A gas spring pushes on each side of a lift-up door, and this lug joins the spring's ball stud to the door's 8 mm polycarbonate pane. The door swings through 104 degrees, and the lug travels with it, inside a cabin that is wiped with ethanol.

The pane has two holes, one 22 mm above the other. M4 screws come through them from outside and stand 4.3 mm out of the pane's inner face. Use the point midway between the holes on that face as datum. The ball's centre must lie 29 mm outboard, 22 mm off the pane and level with the datum. The stud's shoulder is 9 mm inboard of the ball. From it an M6 thread, 10 mm long, points inboard and takes a nut 5.2 mm high.

The spring pushes with 70 N, always square to the stud. One design should fit left and right; we need 600 a year.

The ball sits beside the screws and off the pane, which calls for a simple angle. It is laser-cut from 4 mm stainless 304, bent once and tumbled. Stainless needs no coating against the ethanol.

Thickness comes from the threads, not from strength. The screws reach 4.3 mm past the pane, so 4 mm of tapped steel uses nearly all of that and needs no nuts. On the stud, 4 mm plus the 5.2 mm nut takes 9.2 of the 10 mm; a 5 mm leg would leave the nut short of thread.

The spring acts 11 mm from the middle of the standing leg: 70 x 11 = 770 N mm. Across the 6.5 mm stud hole, 25.5 mm of the 32 mm width remain, with a modulus of 25.5 x 4² / 6 = 68 mm³. That gives 11 MPa. The lug is most stressed where the lying leg lifts off the pane into the bend, 17 mm inboard of the ball: 70 x 17 = 1190 N mm on 32 x 4² / 6 = 85 mm³, or 14 MPa. Stainless 304 yields at about 200 MPa.

One leg lies 28 mm along the pane, the other stands 31 mm out. The holes are symmetrical about the middle, so the same lug, turned over, fits the other side.

The part in OpenSCAD (millimetres):

```openscad
// Door lug. The brief's datum lies at [-20, 0, 0]; x points outboard and y off the pane.

$fn = 96;

PANE_T = 8;
STRUT_TOP = [30, 404];
LUG_SCREWS = [-11, 11];
LUG_T = 4;

reach = STRUT_TOP[0] - PANE_T;
length = 28;
height = reach + 9;
width = 32;
eps = 0.01;

// Bent sheet: the outside corner is at the origin; the inside radius is one thickness unless given.
module fold(a, b, t, r = LUG_T) {
    outer = r + t;
    translate([-a, 0]) square([a - outer, t]);
    translate([-t, outer]) square([t, b - outer]);
    translate([-outer, outer]) intersection() {
        difference() {
            circle(outer);
            circle(r);
        }
        translate([0, -outer]) square(outer);
    }
}

// Hole through the sheet, along z from its outside face.
module drill(d, depth) {
    translate([0, 0, -eps]) cylinder(d = d, h = depth + 2 * eps);
}

difference() {
    linear_extrude(width, center = true) fold(length, height, LUG_T);
    for (v = LUG_SCREWS)
        translate([-20, 0, v]) rotate([-90, 0, 0]) drill(4, LUG_T);
    translate([0, reach, 0]) rotate([0, -90, 0]) drill(6.5, LUG_T);
}
```
